Each fork of a 1,500 kg forklift hangs from its carriage by this part, fixed to the rear face of the fork's 100 mm wide shank.

- The carriage is to ISO 2328, class 2: a lip 16 mm thick at its top edge, thickening at 20° down its back. The shank must slide along it by hand. Behind the lip, a bar welded to the carriage begins 13 mm below the edge.
- The lip pulls back on the part with 11 kN, about 6 mm below the edge. The fork's 7.4 kN rests on the edge.
- The shank is 42CrMo4, and the fork is hardened with this part in place.
- A bought spring plunger with an M16 thread, 22 mm long, and a 12 mm pin locks the fork. The pin drops into notches in the lip. The plunger's 20 mm collar needs room beside the joint.
- 400 a year.

I weld the hook to the shank, so the weld sets its size. It is 40 mm high above the edge, with 12 mm bevels down both sides for deep grooves. The pull acts 26 mm below the weld's middle and makes 286 Nm. The fork's 7.4 kN, at worst on the lip's back corner 17.5 mm behind the shank, adds 130 Nm the same way, 416 Nm in all. The side grooves alone have 2 x 12 x 40² / 6 = 6,400 mm³, so bending gives 65 MPa and the direct pull 11 more, with 8 MPa of shear. A 6 mm bevel on top closes the weld.

S355 welds well and tolerates the fork's heat treatment. The 42CrMo4 shank does not weld so easily: it must be preheated to 250-300 °C, welded with low-hydrogen filler and cooled slowly, or it cracks beside the weld. The blank is sawn from 80 x 40 mm flat bar and milled to 38 mm deep, and the throat is milled too: 17.5 mm at the edge, opening at 20°, which leaves 1.5 mm of play for sliding.

The plunger stands 18 mm behind the shank, so its collar clears a 6 mm weld cap by 2 mm. A 12.5 mm bore guides the pin. The M16 thread is tapped after welding and hardening, which would distort and scale it.

The part in OpenSCAD (millimetres):

```openscad
// Upper hook, drawn upside down: Z points down from the lip's top edge, and Y points back from the shank's rear face.

$fn = 96;
eps = 0.01;

LIP_T = 16;
LIP_H = 13;
LIP_FLANK = 20;
HOOK_PLAY = [0.5, 1, 2.5];  // before the plate, behind its lips, and under it

FLANK = tan(LIP_FLANK);
HOOK_W = 80;
HOOK_DEEP = 38;
UPPER_HOOK_H = 40;
HOOK_THROAT = LIP_T + HOOK_PLAY[0] + HOOK_PLAY[1];
SIDE_BEVEL = 12;  // the upper hook's weld grooves, filled and capped with a 6 fillet
TOP_BEVEL = 6;
LATCH_BACK = 18;  // the latch's collar stands 2 clear of that fillet
LATCH_THREAD = 22;
LATCH_GUIDE = 12.5;

// Tapped hole that goes down from z = 0.
module blind_tap(d, depth, pitch) {
    core = d - pitch;
    floor_z = depth + 3 * pitch;
    rotate_extrude()
        polygon([
            [0, eps], [d / 2, eps], [d / 2, -depth], [core / 2, -depth],
            [core / 2, -floor_z], [0, -floor_z - 0.3 * core]
        ]);
}

// Side view, x back and y up.
module hook_profile(height) {
    top = LIP_H - 1;
    polygon([
        [TOP_BEVEL, -height], [HOOK_DEEP, -height], [HOOK_DEEP, top],
        [HOOK_THROAT + top * FLANK, top], [HOOK_THROAT, 0],
        [0, 0], [0, TOP_BEVEL - height]
    ]);
}

module hook_plan() {
    polygon([
        [HOOK_W / 2 - SIDE_BEVEL, 0], [HOOK_W / 2, SIDE_BEVEL], [HOOK_W / 2, HOOK_DEEP],
        [-HOOK_W / 2, HOOK_DEEP], [-HOOK_W / 2, SIDE_BEVEL], [SIDE_BEVEL - HOOK_W / 2, 0]
    ]);
}

module upper_hook() {
    difference() {
        intersection() {
            rotate([90, 0, 90])
                linear_extrude(HOOK_W + 2, center = true)
                    hook_profile(UPPER_HOOK_H);
            linear_extrude(2 * UPPER_HOOK_H + 2, center = true)
                hook_plan();
        }
        translate([0, LATCH_BACK, 0])
            cylinder(d = LATCH_GUIDE, h = 2 * UPPER_HOOK_H + 2, center = true);
        translate([0, LATCH_BACK, -UPPER_HOOK_H])
            rotate([180, 0, 0])
                blind_tap(16, LATCH_THREAD + 4, pitch = 2);
    }
}

upper_hook();
```
